Covers the hub of a robot-car wheel and passes on the clamping force of the single screw that holds the wheel. It is a visible part, and should look light and spoked. Datum: wheel axis and middle plane, z outboard.
- Wheel web at z = 2.5, with a hexagon socket 10.7 mm across flats round it, up to z = 9.
- Wheel recess with a ledge at z = 14.8, at least 43.2 mm bore below it and 45.8 mm bore above it; wheel face at z = 19, which nothing may pass.
- Three screw heads on the web, 5.5 mm across, on 15.5 mm radius, up to z = 4.9.
- Brass spigot, 7 mm, on the axis, ending at z = 10.9. An M4 pan-head screw, head 8 x 3.1 mm, goes into it with a washer 9 mm across and 0.8 thick. Its thread lock comes as a dry patch.
- The clamp must press cap and web together, but not crush the cap.
- 12,000 a year.

The clamping force needs a short, straight path, so the middle of the cap is a solid post. It seats on the web at z = 2.5, and the washer presses on the floor of a well at z = 11. That floor is 0.1 mm above the spigot's end: the plastic is squeezed by 0.1 mm, then the washer meets brass. The rim and the hub's shoulder stay 0.3 mm clear of the wheel, so they never take the force from the post.

The post is a 10.5 mm hexagon, so the cap cannot turn with the screw. Its 7.2 mm hole widens slightly outward for release from the mould.

I mould it in white ABS, which gives a good visible face. Liquid thread lock can crack ABS under load, so the screw must keep to its dry patch. The face lies at z = 16.6 inside a raised rim at 17.5, below the wheel's face, and the screw head ends lower still. Five windows, each with a sloping facet cut from its spoke, give the spoked look and draw straight out of the mould.

The model, in FreeCAD:

```python
"""Wheel cap."""

import FreeCAD as App
import Part
from FreeCAD import Vector
from math import cos, radians, sin, sqrt, tan

SPIGOT_D = 7
WEB_T = 2.5
SEAT_Z = 14.8
HUB_TOP = 9
MOULDED_PLAY = 0.2  # of the spigot in the cap's hole
CAP_R, CAP_RIM_R, CAP_TOP, CAP_FACE, CAP_T = 22.7, 20, 17.5, 16.6, 3.8
CAP_WINDOWS, CAP_WINDOW = 5, [(6.2, 38), (17.5, 0), (17.5, 37)]  # corners as radius and angle
CAP_BLADE, CAP_BLADE_DEPTH = [(5.9, 58), (18, 25), (18, 55)], 1.2  # the swept facet that falls from each spoke into its window
CAP_WELL_D, CAP_WELL_Z, CAP_HEX = 9.4, 11, 10.5
CAP_GAP = 0.3  # under rim and shoulder, so that the cap's post seats on the web
UP = Vector(0, 0, 1)


def polar(r, angle):
    return r * cos(radians(angle)), r * sin(radians(angle))


def outline(points, z=0):
    """A polygon; a third number rounds that corner."""
    corners = []
    for i, point in enumerate(points):
        p = Vector(point[0], point[1], z)
        if len(point) == 2:
            corners.append([p])
            continue
        r = point[2]
        before, after = points[i - 1], points[(i + 1) % len(points)]
        a = (Vector(before[0], before[1], z) - p).normalize()
        b = (Vector(after[0], after[1], z) - p).normalize()
        half = a.getAngle(b) / 2
        corners.append([p + a * (r / tan(half)),
                        p + (a + b).normalize() * (r / sin(half) - r),
                        p + b * (r / tan(half))])
    edges = []
    for i, corner in enumerate(corners):
        edges.append(Part.LineSegment(corners[i - 1][-1], corner[0]).toShape())
        if len(corner) == 3:
            edges.append(Part.Arc(*corner).toShape())
    return Part.Wire(edges)


def half_section(points):
    """Radius and height, to be revolved about z."""
    return Part.Face(outline(points).rotated(Vector(), Vector(1, 0, 0), 90))


def hexagon(across_flats, z=0):
    """Two of its corners lie on x."""
    return outline([polar(across_flats / sqrt(3), 60 * k) for k in range(6)], z)


CAP_BACK = CAP_FACE - CAP_T
CAP_LIP, CAP_SHOULDER = SEAT_Z + CAP_GAP, HUB_TOP + CAP_GAP

well, hub, bore = CAP_WELL_D / 2, CAP_WELL_D / 2 + 1.8, (SPIGOT_D + MOULDED_PLAY) / 2
section = [(0, CAP_WELL_Z), (well, CAP_WELL_Z), (well + 0.15, CAP_FACE, 0.5), (CAP_RIM_R - 1.2, CAP_FACE), (CAP_RIM_R - 0.7, CAP_FACE - 0.4), (CAP_RIM_R, CAP_TOP), (CAP_R - 0.1, CAP_TOP, 0.7),
           (CAP_R, CAP_LIP), (CAP_RIM_R + 1.4, CAP_LIP), (CAP_RIM_R + 1, CAP_BACK), (hub + 0.1, CAP_BACK), (hub, CAP_SHOULDER), (0, CAP_SHOULDER)]
cap = half_section(section).revolve(Vector(), UP, 360)

draft = (CAP_SHOULDER - WEB_T) * tan(radians(0.5))
post = Part.makeLoft([hexagon(CAP_HEX, WEB_T), hexagon(CAP_HEX + 2 * draft, CAP_SHOULDER)], True, True)
post = post.makeChamfer(0.4, [e for e in post.Edges if abs(e.CenterOfMass.z - WEB_T) < 1e-3])
cap = cap.fuse(post).removeSplitter()
cap = cap.cut(Part.makeCone(bore, bore + 0.08, CAP_WELL_Z - WEB_T, Vector(0, 0, WEB_T)))

corners = [Vector(*polar(*p), 0) for p in CAP_WINDOW]
middle = (corners[0] + corners[1] + corners[2]) * (1 / 3)


def mouth(size, z):
    points = [middle + (p - middle) * size for p in corners]
    return outline([(p.x, p.y, size) for p in points], z)


window = Part.makeLoft([mouth(0.8, CAP_BACK), mouth(1, CAP_FACE)], True)
root, edge, tip = (Vector(*polar(*p), CAP_FACE) for p in CAP_BLADE)
edge = edge - Vector(0, 0, CAP_BLADE_DEPTH)
facet = Part.Face(Part.makePolygon([root, edge, tip, root]))
blade = facet.extrude(UP * CAP_T)
for k in range(CAP_WINDOWS):
    angle = 360 / CAP_WINDOWS * k
    cap = cap.cut(window.rotated(Vector(), UP, angle))
    cap = cap.cut(blade.rotated(Vector(), UP, angle))

result = cap
Part.show(result)
```
